The upper-arm cuff of a child's orthosis is a stiff plastic shell, open on one side. Something soft must lie between it and the skin.

Datum: elbow axis; y up the arm.

- A cast of each patient's arm is supplied. The reference arm is 59 mm wide at y = 43 and 65 mm at y = 127.
- The 3 mm shell is drawn hot over this part and trimmed with it, from y = 26 to 157.
- Seven rivet heads, 9 mm across and 1 mm high, lie on the shell's inner face. On the hinge-side wall: y = 56, 97 and 138 on the bar's line; y = 64 and 126, 19 and 23 mm from that line toward the opening. On the opposite wall: y = 61 and 123, near the opening. None may press on the skin.
- The arm presses on each end with up to about 230 N.
- Sweat, daily wiping, one year of wear.
- 300 a year, each different.

No two arms match, so the cast itself is the former: closed-cell foam sheet is heated and drawn over it by vacuum. The hot shell then fuses to the foam, and no glue line meets sweat.

The formed liner is 3.5 mm thick. A push of 230 N over half the length, about 60 × 63 mm, averages 61 kPa. That is some 14 times the 4.3 kPa or so at which the skin's small vessels close, so such a push may only be brief: held, it can cause a sore. Comfort at that pressure has to be tried on the wearer, and the skin checked for marks that stay.

Seven 10 mm holes let the 9 mm rivet heads sit inside the foam. Each head is 1 mm high, so it lies 2.5 mm below the skin face, and still 0.75 mm below when the foam is squeezed by half. The holes run square to the wall. They are cut from the skin side, down to the shell, once it has cooled: the hot sheet would sink into open holes, and the heads would not seat flat.

The liner follows the shell's rim all round. Its edge is left as cut, since the foam is soft.

The part in CadQuery (millimetres):

```python
"""Cuff liner."""

import math
import cadquery as cq

UPPER_BAR_RIVETS = (56, 97, 138)
COVER_D = 10
SHEET, FOAM = 3, 3.5
DRAFT = 3
LEAN = math.tan(math.radians(DRAFT))
FULLNESS = 2.3  # 2 is an ellipse
CUFF = {
    "rows": ((9, 0, 70, 30, -30, 28, 44), (43, 0, 72, 31, -34, 31, 47), (85, 0, 75, 32, -36, 33, 49),
             (127, 0, 78, 33, -36, 33, 49), (183, 0, 82, 34, -33, 31, 47)),
    "level": 0, "top": 62, "flat": 0,
    "far": ((30, -45, 0), (30, -24, 6), (40, -12, 20), (41, 30, 26), (157, 38, 20), (157, -45, 0)),
    "near": ((30, -45, 0), (30, -24, 20), (25, -5, 60), (33, 49, 22), (152, 52, 28), (157, -20, 100), (157, -45, 0)),
}
CUFF_STRAPS = {"Lower cuff strap": (64, 19, [(30, 57, 15)]), "Upper cuff strap": (126, 23, [(32, 42, -12), (22, 71, 10)])}
CUFF_LEAN = 2  # half the cuff's taper
ANCHOR = 35
FAR = 120  # beyond any piece's side


def polar(radius, angle):
    return radius * math.cos(math.radians(angle)), radius * math.sin(math.radians(angle))


def rounded_outline(corners):
    """A sketch through corners (u, v, radius)."""
    points = [c[:2] for c in corners]
    outline = cq.Sketch().polygon([*points, points[0]])
    for u, v, radius in corners:
        if radius:
            outline = outline.reset().vertices(cq.selectors.NearestToPointSelector((u, v, 0))).fillet(radius)
    return outline.reset()


def row_at(form, y):
    """The row at y, on curves that pass through the given rows and never overshoot them."""
    rows = form["rows"]
    rates = [[(v - u) / (b[0] - a[0]) for u, v in zip(a, b)] for a, b in zip(rows, rows[1:])]
    slopes = [rates[0], *([2 * p * q / (p + q) if p * q > 0 else 0 for p, q in zip(a, b)] for a, b in zip(rates, rates[1:])), rates[-1]]
    k = min(max(sum(r[0] <= y for r in rows) - 1, 0), len(rows) - 2)
    h = rows[k + 1][0] - rows[k][0]
    t = (y - rows[k][0]) / h
    return [(1 + 2 * t) * (1 - t) ** 2 * a + t * (1 - t) ** 2 * h * p + t * t * (3 - 2 * t) * b + t * t * (t - 1) * h * q
            for a, b, p, q in zip(rows[k], rows[k + 1], slopes[k], slopes[k + 1])]


def outer_section(form, y, count=40):
    """Evenly spaced points (x + z j) on the outer face at y, from the top of the far wall round the keel to the top of the near one."""
    _, far, near, keel, floor, far_rise, near_rise = row_at(form, y)
    sides = []
    for way, wall, rise in ((-1, far, far_rise), (1, near, near_rise)):
        turns = [polar(1, a / 2) for a in range(181)]
        corner = [(s / (full := (s ** FULLNESS + c ** FULLNESS) ** (1 / FULLNESS)), floor + rise * (1 - c / full)) for c, s in turns]
        reach = abs(wall - keel) - form["flat"]
        sides.append([complex(keel + way * (form["flat"] + f * (reach + LEAN * (z - form["level"]))), z) for f, z in [*corner, (1, form["top"])]])
    fine = sides[0][::-1] + sides[1]
    run = [0]
    for a, b in zip(fine, fine[1:]):
        run.append(run[-1] + abs(b - a))
    lengths = [run[-1] * k / count for k in range(1, count)]
    spots = [(sum(r <= s for r in run) - 1, s) for s in lengths]
    return [fine[0], *(fine[i] + (fine[i + 1] - fine[i]) * (s - run[i]) / (run[i + 1] - run[i]) for i, s in spots), fine[-1]]


def section(form, y, depth):
    """The closed outline at y of the face that lies depth inside the outer one."""
    here, before, after = (outer_section(form, y + step) for step in (0, -3, 3))
    points = []
    for k, p in enumerate(here):
        along = here[min(k + 1, len(here) - 1)] - here[max(k - 1, 0)]
        inward = 1j * along / abs(along)
        slope = ((after[k] - before[k]) / 6 / inward).real
        q = p + inward * depth * math.hypot(1, slope)
        points.append(cq.Vector(q.real, y, q.imag if 0 < k < len(here) - 1 else form["top"]))
    return cq.Wire.assembleEdges([
        cq.Edge.makeSpline(points, parameters=[float(k) for k in range(len(points))]),
        cq.Edge.makeLine(points[-1], points[0]),
    ])


def skin(form, depth):
    """All that lies deeper than depth inside the outer face."""
    first, last = form["rows"][0][0], form["rows"][-1][0]
    count = round((last - first) / 8)
    sections = [section(form, first + (last - first) * k / count, depth) for k in range(count + 1)]
    return cq.Workplane(obj=cq.Solid.makeLoft(sections))


def parting_x(form):
    """Where the two walls' rims meet, on the keel."""
    return form["rows"][-2][3]


def trim(form):
    """All that lies within the rims."""
    far, near = (
        cq.Workplane("YZ", origin=(parting_x(form), 0, 0)).placeSketch(rounded_outline(form[wall])).extrude(way * FAR)
        for wall, way in (("far", -1), ("near", 1))
    )
    return far.union(near)


def on_lower_wall(y, forward=0):
    """On the cuff's outer face, with x toward its opening and z square into it."""
    x, z = polar(forward, 90 + DRAFT)
    return cq.Plane(origin=(x, y, z), xDir=(-LEAN, 0, 1), normal=(1, 0, LEAN))


def on_upper_wall(y, forward):
    width, taper = row_at(CUFF, y)[2], row_at(CUFF, y + 0.5)[2] - row_at(CUFF, y - 0.5)[2]
    return cq.Plane(origin=(width + LEAN * forward, y, forward), xDir=(LEAN, 0, 1), normal=(-1, taper, LEAN))


def cuff_bar_rivets():
    return [on_lower_wall(y) for y in UPPER_BAR_RIVETS]


def tab_rivets():
    return [on_lower_wall(y, forward) for y, forward, _ in CUFF_STRAPS.values()]


def anchor_rivets():
    return [on_upper_wall(y - row_at(CUFF, y)[2] * math.tan(math.radians(CUFF_LEAN)), ANCHOR) for y, _, _ in CUFF_STRAPS.values()]


def cuff_rivets():
    return cuff_bar_rivets() + tab_rivets() + anchor_rivets()


form = CUFF
depth = SHEET
thickness = FOAM
holes = [(place, COVER_D) for place in cuff_rivets()]

piece = skin(form, depth).intersect(trim(form)).cut(skin(form, depth + thickness))
for place, diameter in holes:
    piece = piece.cut(cq.Workplane(place).cylinder(3 * (SHEET + FOAM), diameter / 2))

result = piece
```
